- It holds the fixed leg of a prosthetic hand's closing spring.
- Datum: upper face of the top frame plate, heights negative downward.
- The top plate is 1.9 mm thick. The lower plate lies from -21.9 to -23.8 mm. Both have 5 mm holes in line.
- The leg, 2.6 mm wire, bears sideways at -19.3 mm: 90 N with the hand shut, 167 N fully open.
- The hand is complete before the spring is loaded. A fitter hooks the leg round and inserts this part from above, with one hand.
- It must not work out either way, yet come out for a spring change.
- Sweat and damp.
- Quantity: 60 a year, one per hand.

The fitter holds a loaded spring in one hand, so this is a plain drop-in pin. It is 4.94 mm across in the 5 mm holes, with a 0.3 mm chamfer on its tip to find the lower plate.

A head, 7 mm wide and 1.5 mm high, stops it on the top plate. Below the lower plate a 4 mm groove takes a standard DIN 6799 clip. The groove starts at -24.2 mm, 0.4 mm clear of the plate, so the clip snaps on without being forced. For a spring change, the fitter shuts the hand, takes off the clip and holds the leg back before drawing the pin: the leg still presses on it with 90 N, and springs round once the pin is out.

The leg bears close to the lower plate, which keeps bending small. Over the 20 mm span, 167 x 17.4 x 2.6 / 20 = 378 N·mm, or 32 MPa. Stainless 303 carries that easily, resists sweat and turns from bar in light cuts.

CAD program (build123d, mm):

```python
"""Anchor pin. The spring lies slack until the hand is complete; then its fixed leg is hooked round, and this pin drops in behind it."""

from build123d import *

LEAD_IN = 0.3
RUN = 0.06
TAKE_UP = 0.4  # left free between the lower plate and the clip's groove
FRAME_T = 1.9
LOWER_Z = -6
TOP_Z = 14
THUMB_PIN_HEAD = 7
ANCHOR_PIN = 5
ANCHOR_CLIP = (4, 9, 0.7)
CLIP_PLAY = 0.05
ON_BASE = (Align.CENTER, Align.CENTER, Align.MIN)


def rod(d, z0, z1, mode=Mode.ADD):
    with Locations((0, 0, z0)):
        Cylinder(d / 2, z1 - z0, align=ON_BASE, mode=mode)


def rims(part, *circles):
    """The round edges about the z axis with these (diameter, z)."""
    return [e for e in part.edges().filter_by(GeomType.CIRCLE) if any(abs(2 * e.radius - d) < 1e-4 and (e.arc_center - Vector(0, 0, z)).length < 1e-4 for d, z in circles)]


ANCHOR_GROOVE = LOWER_Z - FRAME_T - TAKE_UP
d = ANCHOR_PIN
clip = ANCHOR_CLIP
height = ANCHOR_GROOVE

groove, width = height - TOP_Z - FRAME_T, clip[2] + CLIP_PLAY
with BuildPart() as pin:
    rod(THUMB_PIN_HEAD, 0, 1.5)
    rod(d - RUN, groove, 0)
    rod(clip[0], groove - width, groove)
    rod(d - RUN, groove - 2.2, groove - width)
    chamfer(rims(pin, (THUMB_PIN_HEAD, 1.5), (d - RUN, groove - 2.2)), LEAD_IN)

result = pin.part
```
